- First gear of a robot's column drive, on the motor shaft, running in oil at up to 4,700 rpm both ways.
- Mating gear: module 1, 86 teeth, 20°, 10 mm wide, hardened. Centre distance 57 mm.
- Datum: the shaft's shoulder. The mating gear lies from 12 to 22 mm above it.
- Shaft: 14 mm across and 22 mm long above the shoulder, with a 5 mm key that stands 2 mm proud and an M5 thread in its end for a screw and washer.
- Peak torque: 620 Nm at the column, through 36.57 and 86/28, gives 5.5 Nm here before losses.
- The motor is fitted from below with this part on its shaft, through a hole 33 mm across.
- Tooth play must stay small, as it shows at the arm's tip.
- 1,500 a year.

The centre distance and the mating gear leave 28 teeth of module 1. They are 30 mm across the tips and pass the 33 mm hole.

At 5.5 Nm the tooth force is 5.5 / 0.014 = 393 N. Over 10 mm of contact that bends the teeth to about 110 MPa, which is light, so wear decides. I use 16MnCr5, case-hardened and ground. The teeth are 12 mm wide, 1 more than the mating gear at each side, so small errors in height do not shorten the contact. They are thinned by only 0.05 mm for play.

The hub below is 24 mm across, under the 25.5 mm root circle, so the hob can run out over it. The bore has a broached keyway, with at least 3 mm of steel between it and the tooth roots. The whole is 23 mm long, 1 more than the shaft, so the end washer clamps the gear and not the shaft.

The model, in CadQuery:

```python
"""Pinion."""

import math
import cadquery as cq

MOTORS = {750: dict(shaft=14, shoulder=8)}
SHAFT_KEY, KEYWAY_DEEP = 5, 2.3  # DIN 6885
MOTOR_1_SEAT = 170
MODULE_1 = 1
PINION_TEETH = 28
GEAR_TOP = 200
GEAR_WIDE = 10
BACKLASH = 0.05


def half_tooth(module, teeth, r, backlash):
    """Half the angle that an involute tooth of 20 degrees spans at that radius."""
    involute = lambda angle: math.tan(angle) - angle
    pressure = math.radians(20)
    return (math.pi / 2 - backlash / module) / teeth + involute(pressure) - involute(math.acos(min(1, module * teeth / 2 * math.cos(pressure) / r)))


def spur(sketch, module, teeth):
    """The outline of a spur gear, with a tooth on +X."""
    pitch = module * teeth / 2
    root, middle, tip = pitch - 1.25 * module, pitch - 0.3 * module, pitch + module

    def point(r, side, turn):
        angle = 2 * math.pi * turn / teeth + side * half_tooth(module, teeth, r, BACKLASH)
        return r * math.cos(angle), r * math.sin(angle)

    for k in range(teeth):
        start = point(root, -1, k)
        sketch = sketch.lineTo(*start) if k else sketch.moveTo(*start)
        sketch = (
            sketch.threePointArc(point(middle, -1, k), point(tip, -1, k))
            .threePointArc(point(tip, 0, k), point(tip, 1, k))
            .threePointArc(point(middle, 1, k), point(root, 1, k))
        )
    return sketch.close()


PINION_HUB = GEAR_TOP - GEAR_WIDE - 1 - MOTOR_1_SEAT - MOTORS[750]["shoulder"]
PINION_LONG = GEAR_TOP + 1 - MOTOR_1_SEAT - MOTORS[750]["shoulder"]


def make_pinion():
    shaft = MOTORS[750]["shaft"]
    hub, tip, bore = 24 / 2, MODULE_1 * (PINION_TEETH + 2) / 2, shaft / 2
    edge = 0.3
    blank = (
        cq.Workplane("XZ")
        .polyline([
            (hub - edge, 0),
            (hub, edge),
            (hub, PINION_HUB),
            (tip - edge, PINION_HUB),
            (tip, PINION_HUB + edge),
            (tip, PINION_LONG - edge),
            (tip - edge, PINION_LONG),
            (bore + edge, PINION_LONG),
            (bore, PINION_LONG - edge),
            (bore, edge),
            (bore + edge, 0),
        ])
        .close()
        .revolve(360, (0, 0), (0, 1))
    )
    around = cq.Workplane("XY", origin=(0, 0, PINION_HUB)).circle(40 / 2)
    gaps = spur(around, MODULE_1, PINION_TEETH).extrude(PINION_LONG - PINION_HUB)
    # A DIN 6885 keyway on +X
    keyway = cq.Workplane("XY").box(bore + KEYWAY_DEEP, SHAFT_KEY, PINION_LONG, centered=(False, True, False))
    return blank.cut(gaps).cut(keyway)


result = make_pinion()
```
